The job is to join two mitred aluminium rails at the corner of a solar module's frame, with no screws showing.

- Each rail has a chamber 9 mm wide and 14.8 mm high, open at the mitre, with side walls 1.5 mm thick. The chambers meet at 90°.
- Measured from the frame's outer corner, a drain hole opens into each chamber 46 mm along and must stay clear.
- Once the piece is in, a press dents each chamber's inner wall by 0.72 mm over the middle 8 mm of its height. The dent's steep face is 24.5 mm from the outer corner and faces away from it.
- The joint must hold the mitre shut under wind and snow, and conduct between the anodised rails for earthing.
- It is pushed in by machine, without fitting.
- Outdoors for 30 years; 4,000,000 a year.

An L of constant section can be extruded as a long bar and sawn into slices, which suits four million a year. It is 6061-T6, so there is no second metal in the joint to corrode. The slices are tumbled to take off the saw burrs.

Each leg is 29 mm long and ends 30.5 mm from the frame's corner, well short of the drain. Four saw teeth, 0.8 mm high, face the inner wall. Over the teeth the leg is 9.08 mm wide, a light press in the 9 mm chamber that only locates. The first tooth's steep back sits 24.5 mm from the corner, so the dent drops in behind it and blocks the way out. Where the dent bites on the tooth it has to break the anodising to make the earth bond, which needs a test.

The slice is 14.6 mm high, leaving 0.2 mm of play. Tapered tips lead the legs in, and a 16 x 4 mm slot in each saves metal.

The model, in build123d:

```python
"""Corner key.

x and y start at the chambers' outer corner, 1.5 mm in from both outer faces of the frame; z = 0 at mid-height.
"""

from build123d import *

DEPTH = 30
GLASS_T, FILM_T = 2, 0.5
GLASS_FACE = FILM_T + GLASS_T
LIP_W = 12
WALL = 1.5
LIP_T = 4
SHELF_T = 2
SEAL_T = 0.6
FLANGE_T = 3
GROOVE_Z = GLASS_FACE + SEAL_T
FRONT_Z = -GROOVE_Z - LIP_T
REAR_Z = FRONT_Z + DEPTH
CHAMBER_W, CHAMBER_H = LIP_W - 2 * WALL, REAR_Z - FLANGE_T - GROOVE_Z - SHELF_T
KEY_LEG, KEY_TIGHT, KEY_PLAY, KEY_LEAD, KEY_VOID = 29, 0.08, 0.2, 2, (16, 4)
KEY_H = CHAMBER_H - KEY_PLAY
TEETH = 4
TOOTH_PITCH = 4
TOOTH_H = 0.8
TOOTH_LAND = 1.2
TOOTH_X = [KEY_LEG - KEY_LEAD - (n + 1) * TOOTH_PITCH for n in range(TEETH)]


def key_section():
    """Two hollow legs whose saw teeth bite the chambers' inner walls."""
    crest = CHAMBER_W + KEY_TIGHT  # the fit only locates; the stakes hold the corner and bond the rails for earthing
    root = crest - TOOTH_H
    teeth = [corner for x in TOOTH_X for corner in ((x + TOOTH_LAND, crest), (x, crest), (x, root))]
    with BuildSketch() as section:
        Polygon((KEY_LEAD / 4, KEY_LEAD / 4), (KEY_LEAD / 2, 0), (KEY_LEG - KEY_LEAD, 0), (KEY_LEG, TOOTH_H),
                (KEY_LEG, root - TOOTH_H), (KEY_LEG - KEY_LEAD, root), *teeth, (root, root), align=None)
        with Locations((KEY_LEG - KEY_LEAD - KEY_VOID[0] / 2, root / 2)):
            SlotOverall(*KEY_VOID, mode=Mode.SUBTRACT)
        mirror(about=Plane((0, 0, 0), z_dir=(1, -1, 0)))
        fillet(section.vertices().sort_by_distance((root, root, 0))[0], TOOTH_H)
    return section.sketch


with BuildPart() as key:
    extrude(key_section(), amount=KEY_H / 2, both=True)

result = key.part
```
